Flat belts, 16 mm wide and 3 mm thick, carry furniture panels across a conveyor at 25 m/min. At both ends of its upper run each belt turns round a free pulley, which we need 1,400 times a year. The belt's inner face runs 27 mm from the pulley's axis, and panels touch only its outer face. The pulley turns on a 6001 ball bearing (12 x 28 x 8 mm) on a fixed pin. From 4 mm beside the belt's middle, the pin thickens to 16 mm toward the arm that holds it; the arm's face is 14 mm from the belt's middle. Allow 300 N of belt pull.

To keep the pulley from tilting, its bearing must sit under the middle of the belt. The bore is therefore turned to 27.98 mm from one side, up to a shoulder 4 mm past the middle. The 8 mm bearing is pressed against that shoulder and lies exactly centred. Beyond it, a 23 mm bore clears the pin's thick part by 3.5 mm all round.

The belt runs in a groove 17 mm wide and 54 mm in diameter at the bottom. Its rims stand 2 mm high: enough to guide a 3 mm belt, yet 1 mm below its face, so a panel never rubs on them. At 22 mm wide the pulley passes the arm with 3 mm to spare.

Aluminium 6061-T6 turns quickly and keeps the belt's end light. The blank is turned from bar with its seat, parted off, faced and tumbled.

The model, in build123d:

```python
"""Nose pulley."""

from build123d import *

SIDES = (1, -1)  # right, left
CUT = Mode.SUBTRACT
CIRCLIPS = {12: (11.5, 1), 25: (23.9, 1.2)}  # DIN 471: groove, thickness
BEARINGS = {"6001": (12, 17.1, 28, 8)}  # bore, race, outside, width
LENGTH = 3000
TUBE_W = 80
INNER_X = LENGTH / 2 - TUBE_W
CHAIN_X = (1360, 1280)
IDLER_PAD = (110, 12)
STUD_FLANGE = 10
CROSSHEAD = (40, 70, 125)
PIN_D, IDLER_W = 25, 40
MODULE = 2
PINION_TEETH = 40
PINION_W = 24
PINION_HUB = (46, 16)
OUTPUT_D = 25  # NMRV 050 and 063
PINION_BORE = {"Traverse": OUTPUT_D, "Mast": 28}  # NMRV 063 and 075
PINION_R = MODULE * PINION_TEETH / 2
ROLLER_D = 54
ROLLER_BORE = 34
ROLLER_AXLE = 12
ROLLER_Y, SHORT_BY, ROLLER_PLAY = (-1130, -270), 188, 6
CUP_FLANGE, GROOVED_HEAD, CUP_SPIGOT, GROOVES, GROOVE_D, ROUND_BELT = 4, 36, 14, (26, 13), 40, 6
BELT_W = 16
PULLEY_R = 27
PULLEY_W = 22
PULLEY_RIM = 2
PULLEY_HUB = (46, 16)
BELT_ARM_X = 14
SEAT_FIT, JOURNAL_FIT = 0.02, 0.01  # a pulley's seat is so much smaller than its bearing, which slides on its pin with so much play
SMALL_SEAT, NOSE_JOURNAL = BEARINGS["6001"][2] - SEAT_FIT, BEARINGS["6001"][0] - JOURNAL_FIT
PULLEY_D, HUB_END = 2 * (PULLEY_R + PULLEY_RIM), PULLEY_W / 2 + PULLEY_HUB[1]
STUD_SHOULDER = INNER_X - IDLER_PAD[1] - CHAIN_X[0] - IDLER_W / 2
PIN_HALF = CROSSHEAD[0] / 2 + IDLER_W
ROLLER_L = {"Roller": ROLLER_Y[1] - ROLLER_Y[0], "Short roller": ROLLER_Y[1] - ROLLER_Y[0] - SHORT_BY}


def roller_tube(length):
    ends = (CUP_FLANGE, length - GROOVED_HEAD)
    return [(ROLLER_D, z) for z in ends], [(ROLLER_BORE, z) for z in ends]


def roller_cup(head):
    return [(50, 0), (50, head), (ROLLER_BORE, head), (ROLLER_BORE, head + CUP_SPIGOT)], [(ROLLER_AXLE + 0.1, 0), (ROLLER_AXLE + 0.1, head + CUP_SPIGOT)]


def roller_axle(length):
    front, rear = CUP_FLANGE + CUP_SPIGOT + 0.05, length - GROOVED_HEAD - CUP_SPIGOT - 0.05
    return [(ROLLER_AXLE, -ROLLER_PLAY), (ROLLER_AXLE, front), (15, front), (15, rear), (ROLLER_AXLE, rear), (ROLLER_AXLE, length + ROLLER_PLAY)], []


def pinion_blank(bore):
    tip, length = 2 * (PINION_R + MODULE), PINION_W + PINION_HUB[1]
    return [(tip, 0), (tip, PINION_W), (PINION_HUB[0], PINION_W), (PINION_HUB[0], length)], [(bore, 0), (bore, length)]


TURNED = {
    "Roller tube": roller_tube(ROLLER_L["Roller"]),
    "Grooved roller tube": roller_tube(ROLLER_L["Roller"]),
    "Short roller tube": roller_tube(ROLLER_L["Short roller"]),
    "Roller axle": roller_axle(ROLLER_L["Roller"]),
    "Short roller axle": roller_axle(ROLLER_L["Short roller"]),
    "Roller bearing cup": roller_cup(CUP_FLANGE),
    "Roller grooved cup": roller_cup(GROOVED_HEAD),
    "Round belt pulley": ([(50, -21), (50, 24)], [(OUTPUT_D, -21), (OUTPUT_D, 24)]),
    "Belt pulley": ([(PULLEY_D, -PULLEY_W / 2), (PULLEY_D, PULLEY_W / 2), (PULLEY_HUB[0], PULLEY_W / 2), (PULLEY_HUB[0], HUB_END)], [(OUTPUT_D + 0.04, -PULLEY_W / 2), (OUTPUT_D + 0.04, HUB_END)]),
    "Nose pulley": ([(PULLEY_D, -PULLEY_W / 2), (PULLEY_D, PULLEY_W / 2)], [(SMALL_SEAT, -PULLEY_W / 2), (SMALL_SEAT, 4), (23, 4), (23, PULLEY_W / 2)]),
    "Nose pin": ([(NOSE_JOURNAL, -8), (NOSE_JOURNAL, 4), (16, 4), (16, BELT_ARM_X)], []),
    **{f"{axis} pinion": pinion_blank(bore) for axis, bore in PINION_BORE.items()},
    "Idler stud": ([(100, 0), (100, STUD_FLANGE), (36, STUD_FLANGE), (36, STUD_SHOULDER), (PIN_D, STUD_SHOULDER), (PIN_D, STUD_SHOULDER + IDLER_W + 6)], []),
    "Crosshead pin": ([(PIN_D - 0.02, -PIN_HALF - 6), (PIN_D - 0.02, PIN_HALF + 6)], []),
}
EDGE = 0.5  # chamfer at the ends of turned pieces
BELT_GROOVE = BELT_W + 1
GROOVED = {
    "Roller grooved cup": [(z, ROUND_BELT + 1, GROOVE_D, True) for z in GROOVES],
    "Grooved roller tube": [(ROLLER_L["Short roller"] - GROOVES[0], ROUND_BELT + 1, GROOVE_D, True)],
    "Round belt pulley": [(z - GROOVES[0], ROUND_BELT + 1, GROOVE_D, True) for z in GROOVES],
    "Belt pulley": [(0, BELT_GROOVE, 2 * PULLEY_R, False)],
    "Nose pulley": [(0, BELT_GROOVE, 2 * PULLEY_R, False)],
    "Idler stud": [(STUD_SHOULDER + IDLER_W + 0.75, 1.3, CIRCLIPS[PIN_D][0], False)],
    "Crosshead pin": [(s * (PIN_HALF + 0.75), 1.3, CIRCLIPS[PIN_D][0], False) for s in SIDES],
    "Nose pin": [(-4.7, 1.1, CIRCLIPS[12][0], False)],
}


def revolved(points, place=Location(), mode=Mode.ADD):
    """A round body from (diameter, z) points, about the z of the place."""
    with BuildSketch(Plane.XZ) as half:
        Polygon(*[(d / 2, z) for d, z in points], align=None)
    revolve(place * half.sketch, Axis(place), mode=mode)


def lathe_outline(name):
    """Outside and bore of a turned piece, with the chamfers at its ends."""
    outside, bore = TURNED[name]
    ends = lambda line, e: [(line[0][0] + 2 * e, line[0][1]), (line[0][0], line[0][1] + EDGE), *line[1:-1], (line[-1][0], line[-1][1] - EDGE), (line[-1][0] + 2 * e, line[-1][1])]
    return ends(outside, -EDGE), ends(bore, EDGE) if bore else []


def turned(name):
    outside, bore = lathe_outline(name)
    revolved(outside + (bore[::-1] or [(0, outside[-1][1]), (0, outside[0][1])]))
    for z, width, bottom, is_round in GROOVED.get(name, []):
        floor = bottom + width * is_round
        revolved([(floor, z - width / 2), (bottom + 40, z - width / 2), (bottom + 40, z + width / 2), (floor, z + width / 2)], mode=CUT)
        if is_round:
            with Locations((0, 0, z)):
                Torus(floor / 2, width / 2, mode=CUT)


with BuildPart() as pulley:
    turned("Nose pulley")

result = pulley.part
```
